Two legs of a sawhorse need a tie near the floor that keeps them parallel when the top is pushed lengthwise. The legs are 25 mm wide with flat faces in one plane, their centrelines 557 mm apart; the inside faces are 532 mm apart and the outside faces 582 mm, which the tie may not pass. Each leg offers two M6 screws on its centreline, 10 mm above and below the datum, clamped at 5.8 kN each. A push along the top puts up to 18 Nm into each joint, in the plane of the faces, and a boot may press 100 N square to that plane at mid-length. It is used outdoors; 120,000 a year.

The boot decides the section. A flat strip 40 x 1.5 mm would see 100 × 557/4 = 13.9 Nm on 15 mm³, over 900 MPa. A 20 mm flange along the upper edge raises that to about 168 mm³ and brings the stress down to 83 MPa, or about 100 MPa with its sideways bending.

The flange is 530 mm long, so it fits between the legs with 1 mm to spare at each end. Beyond it the ends stay flat and lie on the leg faces. Reliefs 3 mm wide and 4.5 mm deep separate flange from flat end, so the bend doesn't tear or pull the end out of plane.

The 40 mm width takes both 6.4 mm holes at 20 mm pitch. Friction under two screws holds about 17 of the 18 Nm asked; past that, the screws bear on their holes.

S235 sheet, stamped and bent in a die and then powder coated, suits the volume.

CAD program (CadQuery, mm):

```python
"""Rail."""

import cadquery as cq

FOOTPRINT = 582
TUBE = 25
BEND_R = 1.5
M6_HOLE = 6.4
FRAME_X = (FOOTPRINT - TUBE) / 2
RAIL_PITCH = 20
RAIL_LENGTH, RAIL_WIDTH, RAIL_FLANGE, RAIL_T = FOOTPRINT, 40, 20, 1.5
FLANGE_LENGTH = FOOTPRINT - 2 * TUBE - 2
RELIEF_W, RELIEF_DEPTH = 3, 4.5  # bend relief at each end of the flange

edge = RAIL_WIDTH / 2
top = RAIL_FLANGE - RAIL_T
bend = edge - RAIL_T - BEND_R  # where the flat ends and the bend begins

folded = (
    cq.Workplane("YZ")
    .moveTo(-edge, -RAIL_T)
    .lineTo(bend, -RAIL_T)
    .tangentArcPoint((edge, BEND_R), relative=False)
    .lineTo(edge, top)
    .lineTo(edge - RAIL_T, top)
    .lineTo(edge - RAIL_T, BEND_R)
    .tangentArcPoint((bend, 0), relative=False)
    .lineTo(-edge, 0)
    .close()
    .extrude(FLANGE_LENGTH / 2, both=True)
)

reliefs = (
    cq.Workplane("XY")
    .pushPoints([(side * (FLANGE_LENGTH + RELIEF_W) / 2, edge) for side in (-1, 1)])
    .slot2D(2 * RELIEF_DEPTH, RELIEF_W, 90)
    .extrude(-RAIL_T)
)
ends = (
    cq.Workplane("XY")
    .pushPoints([(side * (RAIL_LENGTH + FLANGE_LENGTH) / 4, 0) for side in (-1, 1)])
    .rect((RAIL_LENGTH - FLANGE_LENGTH) / 2, RAIL_WIDTH)
    .extrude(-RAIL_T)
    .cut(reliefs)
)

rail = (
    folded.union(ends)
    .copyWorkplane(cq.Workplane("XY"))
    .rarray(2 * FRAME_X, RAIL_PITCH, 2, 2)
    .hole(M6_HOLE)
)

result = rail
```
